We need the knob that ends a toy robot's antenna. It is an ornament, seen from all sides, and should look like a small flared aerial in bright metal. It also covers the end of the rod, so that nobody is pricked by it.

The rod is steel, 1.72 mm over the crests of its knurl, with a 0.3 mm chamfer at its end. The knob goes on from above and may take up 3 mm of the rod. It has to stay on when a finger pushes or pulls it lightly, with no glue and no second operation after it is pushed home. Dry rooms; 50,000 a year.

Bright, small and round with a precise bore: that is a bar-turned part. C360 brass cuts cleanly and needs no plating, but it holds about 3% lead, some 300 times the 0.01% that US law allows in the parts of a toy that a child can touch. So the bar is aluminium 6061, bought with a certificate of less than 0.01% lead: it too turns bright, needs no plating in dry rooms and lets the steel knurl bite.

The bore is 1.65 mm, held to H9, so the rod's knurl bites by 0.07 mm nominally and still by 0.045 mm at the bore's upper limit. It is drilled 3 mm deep with a normal 118° point, which leaves about 1.1 mm of solid metal over the rod's end.

Outside, a 3.5 mm collar stiffens the mouth, where the press fit tries to open it. The body narrows to 2.8 mm, which leaves a wall of 0.57 mm round the bore, then flares to 4.6 mm. Overall it is 4.6 mm long. Small chamfers break the edges at both ends, and a tool can reach the whole profile from the side.

The part in CadQuery (millimetres):

```python
"""Antenna tip, turned from aluminium 6061 with less than 0.01% lead."""

from math import radians, tan
import cadquery as cq

TIP_BORE = 1.65
TIP_L, TIP_D, TIP_WAIST, TIP_COLLAR, TIP_BORE_L = 4.6, 4.6, 2.8, 3.5, 3


def tip_profile():
    """Outside of the antenna's knob, (r, z) from its collar to its flared end."""
    return [
        (TIP_COLLAR / 2 - 0.2, 0),
        (TIP_COLLAR / 2, 0.2),
        (TIP_COLLAR / 2, 0.8),
        (TIP_WAIST / 2, 1.7),
        (TIP_D / 2, TIP_L - 0.8),
        (TIP_D / 2, TIP_L - 0.3),
        (TIP_D / 2 - 0.3, TIP_L),
    ]


bore = TIP_BORE / 2
result = (
    cq.Workplane("XZ")
    .polyline([(0, TIP_BORE_L + bore / tan(radians(59))), (bore, TIP_BORE_L), (bore, 0), *tip_profile(), (0, TIP_L)])
    .close()
    .revolve(360, (0, 0), (0, 1))
)
```
